An operator pushes a sheet saw along its bar by this handle, with the palm on top and for many strokes a day. One end stands against a flat aluminium bracket 6.35 mm thick, on the axis of a countersunk hole for an M6 x 25 screw; the handle sticks out level from there, and that face is the datum. A small turning handle passes below it, its highest point 18 mm under the axis. Up to 100 mm of length is useful for a hand. Allow 50 N down at the far end. Hands may be wet with cutting fluid. The saw has one, so 200 are made a year.

The handle must feel smooth, shrug off fluid and hold on one screw. Acetal rod does all three, and it comes ground to size, so turning is limited to the ends.

It is 22 mm thick and 97 mm long. The radius of 11 mm leaves 7 mm above the turning handle below. The free end is rounded to 6 mm for the palm, and a groove 0.5 mm wide and deep runs round it at 89 mm.

The M6 thread is 21 mm deep, while the screw enters 25 - 6.35 = 18.65 mm, so it cannot bottom. With 50 N at the end the joint sees 4.9 N m. Tilting about the edge of the 22 mm face, the screw pulls with 4,850 / 11 = 440 N. Spread over that long thread it is only 2 to 3 MPa, which suits a plastic that creeps.

The part in FreeCAD (millimetres):

```python
"""Grip, stood on end: the face against the bracket is z = 0, and the free end is up."""

import FreeCAD as App
import Part
from FreeCAD import Vector
from math import radians, tan

PITCH = {3: 0.5, 4: 0.7, 5: 0.8, 6: 1.0, 8: 1.25}
TAP_DRILL = {3: 2.5, 4: 3.3, 5: 4.2, 6: 5.0, 8: 6.8}
DRILL_POINT = tan(radians(31))
UP = Vector(0, 0, 1)
GRIP_D = 22
GRIP_L = 97
GRIP_R = 6
GRIP_SEAM_Z, GRIP_SEAM = 89, 0.5


def tapped(at, along, screw, depth):
    """A thread of that depth; a blind one is drilled two pitches deeper."""
    core = TAP_DRILL[screw]
    drilled = depth + 2 * PITCH[screw]
    thread = Part.makeCylinder(screw / 2, depth, at, along)
    bore = Part.makeCylinder(core / 2, drilled, at, along)
    point = Part.makeCone(core / 2, 0, core / 2 * DRILL_POINT, at + along * drilled, along)
    return thread.multiFuse([bore, point]).removeSplitter()


def drill(shape, holes):
    """Cuts the holes from the part being built."""
    for hole in holes:
        shape = shape.cut(hole)
    return shape


GRIP_HOLES = [tapped(Vector(0, 0, 0), UP, 6, 21)]

grip = Part.makeCylinder(GRIP_D / 2, GRIP_L)
top_edge = [e for e in grip.Edges if e.CenterOfMass.z > GRIP_L - 0.01]
grip = grip.makeFillet(GRIP_R, top_edge)

seam_base = Vector(0, 0, GRIP_SEAM_Z)
seam = Part.makeCylinder(GRIP_D, GRIP_SEAM, seam_base).cut(
    Part.makeCylinder(GRIP_D / 2 - GRIP_SEAM, GRIP_SEAM, seam_base))
grip = grip.cut(seam)
grip = drill(grip, GRIP_HOLES)

result = grip.removeSplitter()
Part.show(result)
```
